- Carries the water ports of a chiller, and two manifolds that hang on them.
- Datum: inner edge of the left post and the sill's ledge, seen from outside; x to the right, z up.
- Room: 123.5 wide up to the next panel, 647 high up to a rail. The rail's brim lies 15 behind the skin.
- M4 nuts in sill and rail at x 28 and 100, 9 behind the skin. The panel stands on the sill.
- Ports at x 64: round collars of 40 mm at z 558 and 384, and of 28 mm at z 52. Each has a flange behind the panel with four M5 threads on a 45 mm square.
- Worst load: 200 N on a load connection 241 beside the port axis, or 320 in front of the skin: 48 or 64 N m on the upper ports.
- Indoors, wet at times; 600 a year.

What matters here is stiffness, since a pull on any hose ends up in this narrow sheet. I use 2.5 mm S235, laser-cut, folded and powder-coated. In bending, 2.5 mm sheet is 2.5³ = 15.6 times as stiff as 1 mm. How far the panel gives under the 64 N m is still to be tested.

The face is 121.5 × 646 mm. It stands on the sill, with 1 mm free at each side and a 1 mm gap under the rail, which shims fill at the screws. Rims 13 mm deep stiffen the edges and clear the rail's brim by 2 mm.

The port holes are 41, 41 and 29 mm, 1 mm wider than the collars. The flanges therefore carry the load through their four screws, and the collars do not touch the edge.

Four 4.5 mm holes in the upper and lower rims take the M4 screws. Each starts only 1.75 mm from the bend, where folding could distort it, so they are drilled afterwards.

The part in CadQuery (millimetres):

```python
"""Port panel. Of thick sheet, since the manifolds hang on it.

The origin is the middle of its face, 61.75 to the right of the left post's edge and 323 above the sill; x to the right, y up, z outward.
The constants named X and Z count from the cabinet's middle and from the floor.
"""

import cadquery as cq

CLEAR = {3: 3.4, 4: 4.5, 5: 5.5, 6: 6.6, 8: 9}
PORT_T = 2.5
OPEN_X = 240
SILL_Z = 105
RAIL_Z = 752
SEAM = 1
END_RIM = 13
SPLIT_X = -117  # seam between the port panel and the tank panel
PORT_PANEL_Z = (SILL_Z, RAIL_Z - SEAM)
PORT_PANEL_SCREW_X, PORT_PANEL_SCREW_IN = (-212, -140), 9  # socket screws, for a ball-end key; the upper two are shimmed
PORT_X, OUTLET_Z, INLET_Z, DRAIN_Z = -176, 663, 489, 157
FLANGE_HOLES = 45
SOCKET_D = 40
DRAIN_SOCKET_D = 28


def channel(plane, width, depth, t):
    """A U whose back lies at 0 and whose legs hang down."""
    return (
        cq.Workplane(plane)
        .moveTo(width / 2, -depth)
        .lineTo(width / 2, -2 * t)
        .tangentArcPoint((-2 * t, 2 * t))
        .lineTo(-width / 2 + 2 * t, 0)
        .tangentArcPoint((-2 * t, -2 * t))
        .lineTo(-width / 2, -depth)
        .lineTo(-width / 2 + t, -depth)
        .lineTo(-width / 2 + t, -2 * t)
        .tangentArcPoint((t, t))
        .lineTo(width / 2 - 2 * t, -t)
        .tangentArcPoint((t, -t))
        .lineTo(width / 2 - t, -depth)
        .close()
    )


def tray(width, height, depth, t):
    """A sheet with its face at z = 0 and four rims folded toward -z."""
    sides = channel("XZ", width, depth, t).extrude(height / 2 - 2 * t, both=True)
    ends = channel("YZ", height, depth, t).extrude(width / 2 - 2 * t, both=True)
    return sides.union(ends)


centre_x, centre_z = (SPLIT_X - OPEN_X + SEAM / 2) / 2, sum(PORT_PANEL_Z) / 2
height = PORT_PANEL_Z[1] - PORT_PANEL_Z[0]

panel = tray(OPEN_X + SPLIT_X - 1.5 * SEAM, height, END_RIM, PORT_T)

for z, d in ((OUTLET_Z, SOCKET_D), (INLET_Z, SOCKET_D), (DRAIN_Z, DRAIN_SOCKET_D)):
    port = (
        cq.Workplane("XY", origin=(PORT_X - centre_x, z - centre_z, 0))
        .circle(d / 2 + 0.5)
        .rarray(FLANGE_HOLES, FLANGE_HOLES, 2, 2)
        .circle(CLEAR[5] / 2)
        .extrude(-PORT_T)
    )
    panel = panel.cut(port)

screws = (
    cq.Workplane("XZ")
    .pushPoints([(x - centre_x, -PORT_PANEL_SCREW_IN) for x in PORT_PANEL_SCREW_X])
    .circle(CLEAR[4] / 2)
    .extrude(height / 2, both=True)
)
result = panel.cut(screws)
```
